- Running surface of a drive roller on a battery-powered skate that moves machine tools through factories.
- It sits on a steel core with a rim 105 mm across and 100 wide. Measured from the rim's inner edge, seven grooves, 5 wide and 3 deep, are centred at 22, 33, 44, 55, 66, 77 and 88 mm. Over the first 14 mm from that edge, the run-out of the hob that cuts the core's gear teeth leaves flutes in the rim. They key the tread against turning, and are left undrawn.
- The running diameter is 135 unloaded; it sets the gears' height above the floor.
- Load 37 kN a roller. In a turn on the spot the roller scrubs sideways with up to 29.4 kN.
- Speed is walking pace or less.
- Painted floors mustn't be marked. Oil, coolant and swarf lie on them.
- 1,200 a year.

The tread must carry 37 kN without marking paint, which rules out bare steel. I choose cast polyurethane of about 70 Shore D: hard enough for the load, and resistant to oil.

The diameters leave 15 mm of thickness. I estimate that the load squeezes it by about 1 mm, to be tested.

It is poured round the blasted and primed core in a hot mould and cured there, so it bonds and fills the seven grooves and the hob's flutes in one step. The bond isn't left alone with the scrub. The grooves' flanks offer 7 x π x 102 x 3 = 6,730 mm², so 29.4 kN gives 4.4 MPa on them even if the bond lets go.

Both outer edges are rounded to 6 mm, as a sharp corner would be the first place to tear when the roller is dragged sideways.

The model, in OpenSCAD:

```openscad
/* Tread. */

$fn = 180;

ROLLER_D = 135;
ROLLER_W = 100;
TREAD_R = 6;
CORE_D = 105;
CORE_GROOVES = [22 : 11 : 88];
CORE_GROOVE_W = 5;
CORE_GROOVE_DEPTH = 3;
eps = 0.01;

// Half section of a disc, to be revolved: x is the radius, y the height.
module disc(d, z0, z1) {
    translate([0, z0]) square([d / 2, z1 - z0]);
}

module core_body() {
    difference() {
        disc(CORE_D, -eps, ROLLER_W + eps);
        for (z = CORE_GROOVES)
            disc(CORE_D + 2 * eps, z - CORE_GROOVE_W / 2, z + CORE_GROOVE_W / 2);
    }
    disc(CORE_D - 2 * CORE_GROOVE_DEPTH, -eps, ROLLER_W + eps);
}

// One tyre, cast on the blasted and primed core and cured; 37 kN squeezes its 15 mm by 1.0, or 7%.
// It fills the core's grooves, whose flanks alone would bear a turn's side thrust at 4.4 MPa.
module tread() {
    rotate_extrude()
        difference() {
            // The corners rounded at the axis fall inside the core.
            offset(r = TREAD_R) offset(delta = -TREAD_R)
                disc(ROLLER_D, 0, ROLLER_W);
            core_body();
        }
}

tread();
```
